- Purpose: turns a cleaning tip by about half a turn for each 10 mm push, and leads a 0.2 mm thread to it and back.
- Datum: rear face of the carrier's thrust wall; positive is rearward.
- Bearings: a 3.4 mm seat from -1.2 to 0, which takes thrust both ways, and a 5.8 mm seat from 13 to 14.2.
- Drive: three pins, 120 degrees apart, in an 8 mm collar. They start at 11.5 and move to 1.5. Pin tips are 0.9 mm wide at 3.1 mm radius, with flanks at 37 degrees.
- Nozzle round the front: bore at least 4.7 mm.
- Tip: a tang 1.0 x 1.6 mm with two barbs, 2.2 mm across and 2 long, whose front faces rest at -39. It slides back 4.5 mm. About 11 degrees of turn is lost here.
- Tip spring: 4.4 mm outside, seats at -42, up to 5.5 N.
- Thread enters from behind, on the axis.
- 300,000 a year.

Half a turn at the tip, after about 18 degrees of play in all (11 where the barbs meet the sides of their windows, 7 at the pins), needs 200 degrees here. That sets an 18 mm lead: 10/18 x 360. Three grooves are cut in a 7.6 mm drum, one for each pin. Their flanks slope at 45 degrees so that the mould's slides can draw out.

The thread has to pass through the middle, so the drum is cored to 4 mm, which leaves about 0.9 mm under the grooves. Its mouth is rounded by 0.4 mm where the thread runs over it. Ahead, two slots 1.2 mm wide lead the legs along a 4.4 mm rod, one each side of a 1.6 mm web.

Thrust bears on 4 mm shoulders beside a 3.2 mm neck. At a friction of 0.3 they cost about 0.56 Nmm per newton; the drum's rim would cost 1.1.

The front is a fork 12.5 mm deep. It turns the tang and lets it slide, and a window in each prong catches a barb. Moulded acetal suits the sliding.

The part in FreeCAD (millimetres):

```python
"""Rotary shaft. Its axis is X, positive rearward; the datum, the rear face of the carrier's thrust wall, is at x = 45.2 (DRUM_X)."""

import math

import FreeCAD as App
import Part
from FreeCAD import Vector

PLAY = 0.2
DRAFT = 0.5
SLIT = 1  # length of the cone from the front thrust shoulder to the rod
STROKE, EXTENSION = 10, 35
TIP_TRAVEL = 4.5
OVERRUN = 0.5
BORE_END = 7.5
WALL = 1.2
FRONT_T = 2.2
COLLAR_T = 3
FRONT_X = BORE_END + OVERRUN + EXTENSION
DRUM_X = FRONT_X + FRONT_T
COLLAR_X = DRUM_X + STROKE
PARTITION_X = COLLAR_X + COLLAR_T
THRUST_X = DRUM_X - WALL
PIN_X = COLLAR_X + COLLAR_T / 2
DRUM_D, DRUM_BORE, JOURNAL_D, ROD_D, NECK_D, THRUST_D = 7.6, 4, 5.6, 4.4, 3.2, 4
DRUM_ENDS = (DRUM_X + 0.4, PARTITION_X - 0.5)  # clear of both walls: only the neck's small shoulders take thrust
SHAFT_END, MOUTH_R = PARTITION_X + WALL + 0.5, 0.4
GROOVES, LEAD, GROOVE_R, GROOVE_FLOOR = 3, 18, 2.9, 1.2
THREAD_SLOT, WEB, PIERCING, FORK_L, CATCH_L = 1.2, 1.6, 0.9, 12.5, 3
TIP_SEAT_X = -16.8
STEM_L = 15.5
BARB_L = 2
FORK_X = TIP_SEAT_X + STEM_L + TIP_TRAVEL
CATCH_X = FORK_X + CATCH_L

ORIGIN, AXIS = Vector(0, 0, 0), Vector(1, 0, 0)


def polygon_face(points, z=0):
    """Flat face through (x, y) corners at height z."""
    corners = [Vector(x, y, z) for x, y in points]
    return Part.Face(Part.makePolygon(corners + corners[:1]))


(front, back), end, root = DRUM_ENDS, SHAFT_END, FORK_X + FORK_L
floor, depth = GROOVE_FLOOR / 2, DRUM_D / 2 - GROOVE_R + PLAY

# flanks at 45 degrees let four pieces of steel draw out
path = Part.Wire(Part.makeHelix(LEAD, LEAD, GROOVE_R))
profile = Part.makePolygon([
    Vector(GROOVE_R, 0, -floor),
    Vector(GROOVE_R + depth, 0, -floor - depth),
    Vector(GROOVE_R + depth, 0, floor + depth),
    Vector(GROOVE_R, 0, floor),
    Vector(GROOVE_R, 0, -floor),
])
groove = path.makePipeShell([profile], True, True).rotated(ORIGIN, Vector(0, 1, 0), 90)

a, b = THRUST_X - PLAY / 2, DRUM_X + PLAY / 2
shaft = polygon_face([
    (FORK_X, 0), (end, 0), (end, JOURNAL_D / 2), (back, JOURNAL_D / 2), (back, DRUM_D / 2), (front, DRUM_D / 2),
    (front, ROD_D / 2), (b, THRUST_D / 2), (b, NECK_D / 2), (a, NECK_D / 2), (a, THRUST_D / 2), (a - SLIT, ROD_D / 2),
    (FORK_X, ROD_D / 2),
]).revolve(ORIGIN, AXIS, 360)
for k in range(GROOVES):
    shaft = shaft.cut(groove.rotated(ORIGIN, AXIS, k * 360 / GROOVES).translated(Vector(PIN_X - LEAD * 3 / 4, 0, 0)))

bore_l = end - front - WALL
bore = Part.makeCone(
    DRUM_BORE / 2, DRUM_BORE / 2 - bore_l * math.tan(math.radians(DRAFT)), bore_l, Vector(end, 0, 0), Vector(-1, 0, 0)
)
shaft = shaft.cut(bore)
# the thread runs over this edge
end_face = max(shaft.Faces, key=lambda f: f.CenterOfMass.x)
mouth = min(end_face.Edges, key=lambda e: e.Length)
shaft = shaft.makeFillet(MOUTH_R, [mouth])

# two thread slots, which pierce the drum's front and meet in the fork
side = [
    (root, WEB / 2), (front + WALL, WEB / 2), (front + WALL, WEB / 2 + PIERCING),
    (front, WEB / 2 + PIERCING), (front, ROD_D), (FORK_X, ROD_D),
]
other_side = [(x, -y) for x, y in reversed(side)]
slots = polygon_face(side + other_side, -THREAD_SLOT / 2).extrude(Vector(0, 0, THREAD_SLOT))
shaft = shaft.cut(slots)

# a window in each prong for the tip's barbs
window = Part.makeBox(
    BARB_L + TIP_TRAVEL + 2 * PLAY, WEB + PLAY, 2 * ROD_D, Vector(CATCH_X, -(WEB + PLAY) / 2, -ROD_D)
)
shaft = shaft.cut(window)

result = shaft.removeSplitter()
Part.show(result)
```
